This panel closes the front top of a pool cleaner that is stored in the sun. Coordinates in mm: x across from the middle, y rearward, z up.

- It lies on the shell's ledge at z 219.5, inside a rim set 6 mm in from a curve through (0, -155), (±92, -145), (±123, -130), (±144, -104), (±152, -66).
- The lid meets it along y -42, from the rim in to x ±64, and on to (±52.5, -66). From there to (±44.5, -92) the lid's latch fills the space between. Lid and panel share one arched top: at y -60 it stands at z 243 at x ±46, 233 at x ±90 and 223 at the rim.
- The latch's hook, 36 wide, needs an edge to grip: underside z 216, rear face y -82.5. It pulls up with 17 N.
- A carrying handle stands on it at z 222. Four Ø8.1 bosses pass down at (±108, -114) and (±95, -130).
- Fingers need 28 mm of depth below the handle, and no water may stay there.
- A cable bushing for a 24 × 22.4 hole in a 2.5 mm wall sits at (61, -106), z 214.

Yearly need: 20,000.

Sun and chlorine point to ASA, and the shape to injection moulding with a 2.5 mm wall. The leaning rear and sides of the hand recess come out thicker, 3.1 to 3.4 mm.

The hand recess goes down to z 190, which leaves 32 mm under the grip. Its floor is 132 mm wide and its sides open upward, for the hand and for the mould. Two 6 mm holes drain it.

The latch needs an edge below an open notch. I bridge the notch with a bar 4.5 mm wide and 8.5 mm high, hung from the skin at both ends. With 17 N in the middle of an 89 mm span it sees about 7 MPa, low enough for a load that never goes away. A tapered blade of the mould reaches down through the notch to form it, so it needs no slide.

The bushing gets a flat seat and a hole with two flats, which stop it twisting. The handle's bosses pass through 8.4 mm holes, so the handle's own screws trap the cover and it needs none.

The model, in FreeCAD:

```python
"""Front cover."""

import math
import FreeCAD as App
import Part
from FreeCAD import Vector

DRAFT = 0.6  # draft of bars
WALL = 2.5
CORNER_R = 1.3
SIDES = (-1, 1)
RIM_Z = 222
RIM_W = 6
LEDGE_Z = 219.5
SHELL_ROWS = {
    RIM_Z: [(0, -155), (48, -153), (92, -145), (123, -130), (144, -104), (152, -66), (151, -14), (147, 40), (141, 92), (133, 134), (120, 159), (99, 175), (62, 183), (0, 185)],
}
CROWN_ROWS = [(190, 41, 246, 62, 221.5, 110), (140, 41, 246, 68, 228.5, 124), (90, 41, 246, 71, 232.5, 135), (40, 42, 246, 75, 234.5, 141),
              (-10, 44, 246, 82, 235, 145), (-60, 46, 244.5, 90, 233, 146), (-110, 46, 239, 90, 227, 136), (-160, 46, 226, 90, 222, 110)]
SEAM = [(170, -42), (64, -42, 14), (52.5, -66), (44.5, -92)]  # half of the seam, on to the front of the latch
GAP = 0.5
OUTLET_Z = 249
LATCH_PIVOT = (-84, 232)
CATCH_Z = 216
CABLE_AT = (61, -106)
COLLAR_Z = 214
COLLAR_HOLE, COLLAR_FLATS = 24, 22.4  # the cable's plug passes this hole
HANDLE_ROWS = [((0, -125), (0, -156)), ((36, -124), (44, -154)), ((62, -122), (82, -149)), ((78, -116), (111, -138)),
               ((87, -107), (127, -119)), ((93, -97), (128, -101)), ((97, -87), (119, -89))]
HANDLE_SCREWS = [(s * x, y) for x, y in ((108, -114), (95, -130)) for s in SIDES]


def tan(angle):
    return math.tan(math.radians(angle))


def peg(d, z0, z1, draft):
    """A round boss or pocket at the cable: d across at z0, narrowing toward z1."""
    h = abs(z1 - z0)
    return Part.makeCone(d / 2, d / 2 - h * tan(draft), h, Vector(*CABLE_AT, z0), Vector(0, 0, z1 - z0))


def hole(d, x, y, z0, z1):
    return Part.makeCylinder(d / 2, z1 - z0, Vector(x, y, z0))


def shape(points, z=0):
    """A polygon at height z; a third number rounds that corner."""
    corners = []
    for k, (x, y, *r) in enumerate(points):
        corner = Vector(x, y, z)
        if r:
            back = (Vector(*points[k - 1][:2], z) - corner).normalize()
            on = (Vector(*points[(k + 1) % len(points)][:2], z) - corner).normalize()
            half = back.getAngle(on) / 2
            reach = r[0] / math.tan(half)
            middle = corner + (back + on).normalize() * (r[0] / math.sin(half) - r[0])
            corners.append((corner + back * reach, middle, corner + on * reach))
        else:
            corners.append((corner,))
    edges = []
    for k, corner in enumerate(corners):
        edges.append(Part.LineSegment(corners[k - 1][-1], corner[0]).toShape())
        if len(corner) == 3:
            edges.append(Part.Arc(*corner).toShape())
    return Part.Face(Part.Wire(edges))


def mirrored(half):
    return [*half, *[(-p[0], *p[1:]) for p in reversed(half) if p[0]]]


def pad(x0, x1, y0, y1, z):
    return shape([(x0, y0), (x1, y0), (x1, y1), (x0, y1)], z)


def bar(x0, x1, y0, y1, z0, z1):
    """A rib, block or pocket: its sizes hold at z0, and it narrows toward z1."""
    (x0, x1), (y0, y1), e = sorted((x0, x1)), sorted((y0, y1)), abs(z1 - z0) * tan(DRAFT)
    return Part.makeLoft([pad(x0, x1, y0, y1, z0).OuterWire, pad(x0 + e, x1 - e, y0 + e, y1 - e, z1).OuterWire], True, True)


def prism(face, z0, z1):
    return face.translated(Vector(0, 0, z0)).extrude(Vector(0, 0, z1 - z0))


def level_edges(part, z):
    """The edges of a part that lie at height z."""
    return [e for e in part.Edges if abs(e.BoundBox.ZMin - z) + abs(e.BoundBox.ZMax - z) < 0.05]


def double_d(d, across_flats, x, y, z0, z1):
    """A round with two flats, which face along x."""
    flats = Part.makeBox(across_flats, d + 1, z1 - z0, Vector(x - across_flats / 2, y - (d + 1) / 2, z0))
    return hole(d, x, y, z0, z1).common(flats)


def spline(points, periodic=False):
    curve = Part.BSplineCurve()
    count = len(points) + (1 if periodic else 0)
    curve.interpolate(Points=points, PeriodicFlag=periodic, Parameters=[float(k) for k in range(count)])
    return curve


def rim(inset):
    """The smooth closed outline of the rim through mirrored points, set in by inset."""
    half = SHELL_ROWS[RIM_Z]
    points = [Vector(x, y, 0) for x, y in mirrored(half)]
    line = spline(points, True).toShape()
    curve = spline([p + Vector(0, 0, 1).cross(line.tangentAt(k)) * inset for k, p in enumerate(points)], True)
    curve.setOrigin(len(half))  # the outline starts and ends at the rear
    return Part.Face(Part.Wire([curve.toShape()]))


def bezier(points):
    curve = Part.BezierCurve()
    curve.setPoles(points)
    return curve.toShape()


def crown(drop=0.0):
    """The arched top that lid and front cover share, with its ridge."""
    sections = []
    for y, top_x, top_z, foot_x, foot_z, rim_x in CROWN_ROWS:
        fall, run, flank = foot_z - RIM_Z - 0.8, (165 - foot_x) / (rim_x - foot_x), foot_x - top_x
        slope, shoulder = fall / 2 / (rim_x - foot_x), top_z - 1.2
        half = [[(top_x, shoulder), (top_x + 0.35 * flank, shoulder - 0.25 * (shoulder - foot_z)), (foot_x - 0.4 * flank, foot_z + 0.4 * flank * slope), (foot_x, foot_z)],
                [(foot_x, foot_z), ((foot_x + 165) / 2, foot_z - fall * run / 4), (165, foot_z - fall * (run + run * run) / 2)]]
        half.append([half[-1][-1], (165, 170)])
        curves = [[(-top_x, shoulder), (0, top_z + 1.2), (top_x, shoulder)], *half, [(165, 170), (-165, 170)], *[[(-x, z) for x, z in reversed(c)] for c in reversed(half)]]
        sections.append(Part.Wire([bezier([Vector(x, y, z - drop) for x, z in c]) for c in curves]))
    return Part.makeLoft(sections, True, False, False, 8)


def handle_edges(inset):
    """Inner and outer edge at each station of the handle, from end to end."""
    rows = [((-a[0], a[1]), (-b[0], b[1])) for a, b in reversed(HANDLE_ROWS[1:])] + HANDLE_ROWS
    out = []
    for k, (a, b) in enumerate(rows):
        a, b = Vector(*a, 0), Vector(*b, 0)
        way, end = (b - a).normalize() * inset, Vector(0, -inset * (k in (0, len(rows) - 1)), 0)
        out.append((a + way + end, b - way + end))
    return out


def handle_plan(inset, z):
    rows = handle_edges(inset)
    inner, outer = (spline([row[k] for row in rows]).toShape() for k in (0, 1))
    first, last = rows[0], rows[-1]
    wire = Part.Wire([inner, Part.LineSegment(last[0], last[1]).toShape(), outer, Part.LineSegment(first[1], first[0]).toShape()])
    return wire.translated(Vector(0, 0, z))


def cover_body(inset=0.0):
    def bowl(x, front, rear, bow, z, r):
        half = [(x + inset, front - inset, r + inset), (x + inset, rear + bow + inset, 9 + inset), (44, rear + inset, 60)]
        return shape(mirrored(half), z - inset).OuterWire

    recess = Part.makeLoft([bowl(66, -137, -112, 2, 190, 11), bowl(101, -142, -94, 12, 248, 28)], True, True)
    recess = recess.makeFillet(CORNER_R + inset, [e for e in recess.Edges if e.CenterOfMass.z < 190 - inset + 0.01])
    boss = peg(35 - 2 * inset, 180, COLLAR_Z - inset, 2)
    boss = boss.rotated(Vector(*CABLE_AT, 0), Vector(0, 0, 1), 90)  # its seam lies behind the recess
    recess = recess.cut(boss).fuse(peg(35.5 + 2 * inset, 250, COLLAR_Z - inset, 2)).removeSplitter()
    handle = Part.makeLoft([handle_plan(-GAP - inset, RIM_Z - inset), handle_plan(-GAP - inset - 0.6, 250)], True, True)
    return crown(inset).cut(recess).cut(handle)


plan = rim(RIM_W + GAP).cut(shape(mirrored([*SEAM[::-1], (SEAM[0][0], 200)]))).Faces[0]
notch_x, bar_y = SEAM[-1][0], LATCH_PIVOT[0] + 1.5

# the cavity leaves the rim standing along both sides
ledge = Part.makeBox(340, 80, OUTLET_Z - LEDGE_Z, Vector(-170, -104, LEDGE_Z))
ledge = ledge.cut(prism(rim(RIM_W + GAP + WALL), LEDGE_Z - 1, OUTLET_Z + 1))
cavity = cover_body(WALL).cut(ledge)
cover = cover_body().common(prism(plan, 180, OUTLET_Z)).cut(cavity)

# the two hangers of the latch's catch, and the catch
left, right = (bar(side * notch_x, side * (notch_x + 4.5), bar_y - 5.6, bar_y + 1.1, OUTLET_Z, CATCH_Z) for side in SIDES)
hangers = left.fuse(right).cut(bar(-notch_x - 1.3, notch_x + 1.3, bar_y - 7, bar_y + 2, OUTLET_Z, CATCH_Z))
hangers = hangers.common(crown(WALL / 2))
catch = bar(-notch_x - 3, notch_x + 3, bar_y - 4.5, bar_y, CATCH_Z + 8.5, CATCH_Z)
cover = cover.fuse(hangers).fuse(catch).removeSplitter()

# under the hand recess and the collar
corners = [e for e in level_edges(cover, LEDGE_Z) if e.BoundBox.YMin > -145 and e.CenterOfMass.y < -130]
corners += [e for e in level_edges(cover, COLLAR_Z - WALL) if e.BoundBox.YMax < -92]
cover = cover.makeFillet(0.6, corners)

cover = cover.cut(double_d(COLLAR_HOLE, COLLAR_FLATS, *CABLE_AT, COLLAR_Z - 3, COLLAR_Z + 1))
for x, y in HANDLE_SCREWS:
    cover = cover.cut(hole(8.4, x, y, LEDGE_Z - 1, RIM_Z + 1))
for s in SIDES:  # drains of the hand recess
    cover = cover.cut(hole(6, s * 30, -124, 186, 191))

result = cover
Part.show(result)
```
